We need the corner uprights for the pedestal of a press-tending arm. Heights are from the floor.

- A foot plate lies below each upright, its top at 15 mm. The top plate's underside is at 516 mm. Both cover the upright's ends completely.
- Two pairs of rails meet the upright's two inner faces, square to each other: 80 mm square rails centred at 476 mm, and 60 mm square rails centred at 170 mm.
- The uprights stand 550 mm apart, centre to centre, and the 80 mm rails should finish flush with them outside.

At the arm's peak, one upright takes about 10 kN along its length and 2.6 kN sideways at the top. The hall has oil mist. Quantity: 1,600 a year, four to a pedestal.

The plates leave 516 − 15 = 501 mm, so that is the length. An 80 mm square tube finishes flush with the upper rails and gives them a face to be welded to.

I take S235 with a 6 mm wall, sawn from stock: it welds readily and needs no tooling. The section is about 1,680 mm², so 10 kN gives 6 MPa. Between the rails 236 mm stands free. The sideways force bends it there with 2.6 kN × 118 mm = 307 N m, or about 11 MPa across the corners. Strength is ample, and the size serves stiffness and the joints.

Welding shuts both ends, so a 6 mm hole at mid-length lets the hot air out. It lies about 265 mm above the floor, clear of both rails.

The model, in build123d:

```python
"""Leg. z = 0 at its lower end, on the foot plate, 15 mm above the floor."""

import math
from types import SimpleNamespace as Sizes
from build123d import *

POINT = math.tan(math.radians(20))  # a carbide drill's point, in radii
PEDESTAL_HEIGHT = 540
TOP_PLATE = 25
SKIM = 1
LEG_SIDE = 80
LEG_WALL = 6
FOOT_PLATE = 15
TREE = []  # the machined features of the piece being built, in order: its programs are written from them


def record(kind, face=Plane.XY, **sizes):
    TREE.append(Sizes(kind=kind, face=face, **sizes))


def corner(points, k):
    """A corner of a polygon, the two ways that lead from it, and its size."""
    before, here, after = (Vector(*points[(k + step) % len(points)][:2]) for step in (-1, 0, 1))
    return here, (before - here).normalized(), (after - here).normalized(), points[k][2] if len(points[k]) > 2 else 0


def outline(points, plane=Plane.XY):
    """A sketch through (u, v) or (u, v, corner radius)."""
    ends, edges = [], []
    for k in range(len(points)):
        here, back, on, radius = corner(points, k)
        half = math.radians(back.get_angle(on)) / 2
        ends.append([here + way * radius / math.tan(half) for way in (back, on)])
        if radius:
            edges.append(Edge.make_three_point_arc(ends[-1][0], here + (back + on).normalized() * radius * (1 / math.sin(half) - 1), ends[-1][1]))
    edges += [Edge.make_line(a[1], b[0]) for a, b in zip(ends, ends[1:] + ends[:1]) if (a[1] - b[0]).length > 1e-6]
    face = Face(Wire(edges))
    return plane.location * (face if face.normal_at().Z > 0 else -face)


def facing(way, at=(0, 0, 0), x=None):
    """A plane that looks along +X, -X, +Y, -Y, +Z or -Z. Its u is the piece's x, or y if it looks along x."""
    normal = Vector(*((-1 if way[0] == "-" else 1) * (way[1] == name) for name in "XYZ"))
    return Plane(at, x or ((0, 1, 0) if way[1] == "X" else (1, 0, 0)), normal)


def sink(face, points, profile):
    """Cuts a revolved hole at each point of a face."""
    hole = Solid.revolve(outline(profile, Plane.XZ), 360, Axis.Z)
    add([face.location * Pos(*p) * hole for p in points], mode=Mode.SUBTRACT)


def drilled(face, points, d, depth, through=True, ream=False, above=0):
    record("drilled", face, points=points, d=d, depth=depth, through=through, ream=ream, above=above)
    if through:
        sink(face, points, [(0, above), (d / 2, above), (d / 2, -depth), (0, -depth)])
    else:
        pilot = (d - 0.2 * ream) / 2
        step = [(pilot, -depth), (pilot, -depth - 2)] if ream else []
        sink(face, points, [(0, above), (d / 2, above), (d / 2, -depth), *step, (0, -depth - 2 * ream - pilot * POINT)])


LEG_LENGTH = PEDESTAL_HEIGHT - TOP_PLATE + SKIM - FOOT_PLATE
side = LEG_SIDE
wall = LEG_WALL
length = LEG_LENGTH

record("sawn", section={"type": "box", "w": side, "h": side, "wall": wall, "r": 2 * wall}, z=(0, length))
with BuildPart() as tube:
    with BuildSketch():
        RectangleRounded(side, side, 2 * wall)
        RectangleRounded(side - 2 * wall, side - 2 * wall, wall, mode=Mode.SUBTRACT)
    extrude(amount=length)
    drilled(facing("+X", (side / 2, 0, length / 2)), [(0, 0)], 6, wall + 1)  # vents the welded tube

result = tube.part
```
